- Hides a gantry's drive motor from players looking through glass, and keeps lint from falling on its worm gear.
- Datum: inner face of the bridge's upright end plate, at the top of its flange; x inward, y to the rear, z up.
- The flange runs outward for 19 mm and is 120 long. It has two M4 threads at x −12, y ±40.
- The motor is 37 mm across and lies along y from −20 to 41, terminals included. Its axis is at x 23, z −27. The worm, 16 mm across, continues to y −60.
- The worm turns a shaft, 12 mm across, that runs inward beneath the motor's level at y −50, z −46.
- A carriage passes underneath, with its top at z −69.
- The motor's lead leaves at the rear end and must stay free.
- 300 a year.

The cover carries nothing, so 0.8 mm stainless sheet is enough, and it needs no paint. It is laser-cut and bent once: a top plate on the flange and a skirt on the side that players see.

The top is 126 mm long, from y −66 to 60, and so covers worm, motor and terminals. It starts flush with the flange's outer edge. Two 4.5 mm holes meet the M4 threads.

The skirt hangs 3.8 mm clear of the motor and 37 mm down. That is 10 mm past the motor's axis, and still 32 mm above the passing carriage. The shaft that crosses below is nearer: its top is at z −40, 3 mm under the skirt's edge, so a deeper skirt would need a notch there. The lowest part of the motor stays visible from below, which I accept.

Both ends are open. The lead comes out without a notch, and warm air can leave.

The model, in CadQuery:

```python
"""Motor cover."""

from math import cos, radians, sin
import cadquery as cq

COVER_SCREWS = (-40, 40)
MOTOR_D = 37
MOTOR_OFF = 23
COVER_T = 0.8

t, reach = COVER_T, MOTOR_OFF + MOTOR_D / 2 + 3
leg = 36
c, s = cos(radians(45)), sin(radians(45))

# The bent sheet's section, with an inside bend radius of t
cover = (
    cq.Workplane("XZ", origin=(0, 60, 0))
    .moveTo(-19, 0)
    .lineTo(reach, 0)
    .threePointArc((reach + t * c, -t + t * s), (reach + t, -t))
    .lineTo(reach + t, -t - leg)
    .lineTo(reach + 2 * t, -t - leg)
    .lineTo(reach + 2 * t, -t)
    .threePointArc((reach + 2 * t * c, -t + 2 * t * s), (reach, t))
    .lineTo(-19, t)
    .close()
    .extrude(126)
)

# Rounded corners of the plate and of the leg
cover = cover.edges("|Z and <X").fillet(2)
cover = cover.edges("|X and <Z").fillet(2)

cover = (
    cover.faces(">Z")
    .workplane(origin=(0, 0, 0))
    .pushPoints([(-12, y) for y in COVER_SCREWS])
    .hole(4.5)
)

result = cover
```
